Design the winding for one tooth of a three-phase motor with twelve teeth and five pole pairs.

- Four of these in series make a phase; distribution factor 0.966. The motor must give 1.27 Nm at 2.6 A rms, and each tooth carries 0.28 mWb at its crest. Peak current is 7.8 A.
- The tooth is 5 mm wide and 37 long, with a 0.2 mm liner on each flank, which stands 2.3 out of the core, and rounded saddles 2.85 high at both ends.
- Winding room runs from 20.8 to 26.5 mm from the axis in the slots, and out to a ring of 26.7 mm inside radius beyond the core's ends. Neighbours stand at 30°, and a 1.2 mm needle must pass between finished windings.
- Both ends leave at the rear, 20.6 mm from the axis along the tooth, 2.98 to one side and 3.2 to the other. They pass a board 1.6 mm thick whose far face is 7.4 mm from the core.
- Resin fills everything afterwards and carries the heat away.
- 240,000 a year.

The torque sets the turns: 1.27/(1.5 x 5 x 4 x 0.966 x 0.28 mWb x 3.68 A) = 43. I take 44, which leaves little for losses.

Enamelled copper of 0.5 mm is laid by a needle winder directly on the tooth. That gives 2.6/0.196 = 13 A/mm², acceptable only because resin surrounds the wire.

The turns lie in five layers of 9, 9, 10, 9 and 7. In the slot each layer rests in the grooves of the one below, so layers rise by 0.48 mm instead of the 0.55 mm pitch. The last layer is short and starts further out, where the slot is wider. This keeps a lane of 1.56 mm between neighbours for the needle.

Steps to the next row and layer happen at the front end, which leaves the rear for the leads. Both leads run straight through the board and are trimmed flush with its far face.

The model, in CadQuery:

```python
"""Coil. The origin lies on the motor's axis at the middle of the core; X runs out along the tooth and Z to the front."""

import math
import cadquery as cq

LAM = 0.5
TOOTHED = 74
CORE_L = TOOTHED * LAM
TOOTH_W = 5
WIRE, ENAMEL, WIRE_PITCH, ROW_0 = 0.5, 0.015, 0.55, 21.15
LAYER_ROWS = [range(1, 10), range(8, -1, -1), range(10), range(8, -1, -1), range(2, 9)]  # 44 turns, which leave a lane for a needle of 1.2
NEST = WIRE_PITCH * math.sin(math.radians(60))  # in the slot each layer lies in the grooves of the one below
CLIMB_OUT = 0.2
CLIMB_IN = 0.1
LINER_T = 0.2
LINER_OUT = 2.3
SADDLE_H = 2.85
FENCE_H = 5.8
TAIL_U = 20.6
TAIL_LEAN = 25
END_V = 3.2
END_H = 5.2
LINK_T = 1.6


def polar(r, angle):
    return r * math.cos(math.radians(angle)), r * math.sin(math.radians(angle))


def coil_side(layer):
    return TOOTH_W / 2 + LINER_T + WIRE_PITCH / 2 + layer * NEST


def coil_legs():
    """The straight runs of one coil in winding order, as (radial, sideways, layer)."""
    turns = [(ROW_0 + (row + layer % 2 / 2) * WIRE_PITCH, layer) for layer, rows in enumerate(LAYER_ROWS) for row in rows]
    return [(ROW_0, -coil_side(0), 0), *[(u, way * coil_side(layer), layer) for u, layer in turns for way in (1, -1)]][:-1]


COIL_ENDS = [(TAIL_U, -coil_side(0)), (TAIL_U, END_V)]
COIL_TAIL = CORE_L / 2 + FENCE_H + LINK_T  # both ends are trimmed flush with the link board


def coil_bends():
    """The wire from its start to its end: (straight run, turn about the wire, bend, radius, sideways step in the bend).

    It steps to the next row and climbs to the next layer at the front end."""
    legs, half, first = coil_legs(), CORE_L / 2, SADDLE_H + WIRE_PITCH / 2
    tight, (across, along) = first - LINER_OUT, polar(1, TAIL_LEAN)
    slant = (ROW_0 - TAIL_U - 2 * tight * (1 - across)) / along
    here = half + LINER_OUT - 0.1
    bends = [(COIL_TAIL - here - 2 * tight * along - slant * across, 0, TAIL_LEAN, tight, 0), (slant, 180, TAIL_LEAN, tight, 0)]
    for k, ((u0, v0, a), (u1, v1, b)) in enumerate(zip(legs, legs[1:])):
        row = (u0 + u1) / 2 if a == b else max(u0, u1) + CLIMB_OUT if b % 2 else min(u0, u1) - CLIMB_IN
        layer = a if a % 2 and u1 < u0 else b
        r = tight + layer * NEST
        top = half + first + layer * (NEST if k % 2 else WIRE_PITCH) - r
        bends += [(here + top, 0 if k else -90, 90, r, u0 - row), (abs(v1 - v0) - 2 * r, 0, 90, r, row - u1)]
        here = top
    inward, aside = legs[-1][0] - TAIL_U, legs[-1][1] - END_V
    return bends + [(here + half + END_H - tight, math.degrees(math.atan2(inward, aside)), 90, tight, 0), (math.hypot(inward, aside) - tight - WIRE, 180, 90, WIRE, 0),
                    (COIL_TAIL - half - END_H - WIRE, 0, 0, 0, 0)]


def coil_path():
    here, ahead, toward = cq.Vector(*COIL_ENDS[0], -COIL_TAIL), cq.Vector(0, 0, 1), cq.Vector(1, 0, 0)
    edges = []
    for run, turn, angle, radius, step in coil_bends():
        start, here = here, here + ahead * run
        edges.append(cq.Edge.makeLine(start, here))
        if angle:
            c, s = polar(1, turn)
            toward = toward * c + ahead.cross(toward) * s
            side = ahead.cross(toward)
            bend = []
            for t in (0, 0.25, 0.5, 0.75, 1):
                across, along = polar(radius, angle * t)
                bend.append(here + toward * (radius - across) + ahead * along + side * (step * t))
            c, s = polar(1, angle)
            tangents = [ahead, ahead * c + toward * s]
            if abs(step) > 0.01:
                edges.append(cq.Edge.makeSpline(bend, tangents=tangents))
            else:
                edges.append(cq.Edge.makeThreePointArc(*bend[::2]))
            here = bend[-1]
            ahead, toward = tangents[1], toward * c - ahead * s
    return cq.Wire.assembleEdges(edges)


result = (
    cq.Workplane("XY", origin=(*COIL_ENDS[0], -COIL_TAIL))
    .circle(WIRE / 2 + ENAMEL)
    .sweep(coil_path(), transition="transformed")
)
```
